Eighty slats hold the plate on a 4 x 2 m laser cutting table, and customers replace them as they burn away. We make 4,800 a year for new machines alone.

Each slat stands across the table in five combs, 5 thick, at 0, ±500 and ±1,000 from its middle. The combs' slots are 4.8 wide; their floors lie 70 below the sheet and their tops 38 below it. The table's rims leave 2,100 between them.

A full plate brings 18.5 kN. Shared evenly that is 231 N a slat; assume that only one in four really carries, so 0.93 kN. Touch the sheet as little as possible, since the beam cuts into whatever supports it and slag welds itself there. It must go in either way round, without tools.

Because it is consumed, the slat should be the cheapest thing that works: a flat profile, laser cut from 4 mm S235, oiled and otherwise bare.

It has 52 teeth, 40 apart and 20 high, each with a flat tip of 3. A sheet 2 m wide touches the middle 50. The gaps let slag and air through. Below the teeth lies a solid strip 60 high. With 0.93 kN on the slat, each 500 span takes 231 N. Bending is worst over a comb, where the notch leaves 50: 0.107 x 231 x 500 / 1,667 = 7 MPa. Most of the height is there to burn away.

Five notches, 10 deep, drop over the combs and rest on their slot floors, which makes the slat 80 high in all. They are 7 wide for a 5 mm comb. That 1 mm of play each way stops the slat from wandering before its ends, 5 clear of each rim, can touch. Teeth and notches are symmetrical about the middle, so either end fits either side.

The model, in CadQuery:

```python
"""Slat. y runs along it from its middle, z up from its underside; the sheet lies at z = 80."""

import cadquery as cq


def row(count, pitch, middle=0):
    return [middle + pitch * (k - (count - 1) / 2) for k in range(count)]


SLAT_T = 4
SLAT_H = 80
SLAT_L = 2090
TOOTH_Y, TOOTH_PITCH, TOOTH_H, TOOTH_TIP, SLAT_NOTCH = row(52, 40), 40, 20, 3, 10
CARRIER_T = 5
CARRIER_Y = row(5, 500)
NOTCH_PLAY = 2

root, half = SLAT_H - TOOTH_H, SLAT_L / 2
teeth = [c for y in TOOTH_Y for c in ((y - TOOTH_PITCH / 2, root), (y - TOOTH_TIP / 2, SLAT_H), (y + TOOTH_TIP / 2, SLAT_H))]
notches = (
    cq.Workplane("YZ")
    .pushPoints([(y, 0) for y in CARRIER_Y])
    .rect(CARRIER_T + NOTCH_PLAY, 2 * SLAT_NOTCH)
    .extrude(SLAT_T, both=True)
)

result = (
    cq.Workplane("YZ")
    .polyline([(-half, 0), (-half, root), *teeth, (TOOTH_Y[-1] + TOOTH_PITCH / 2, root), (half, root), (half, 0)])
    .close()
    .extrude(SLAT_T / 2, both=True)
    .cut(notches)
)
```
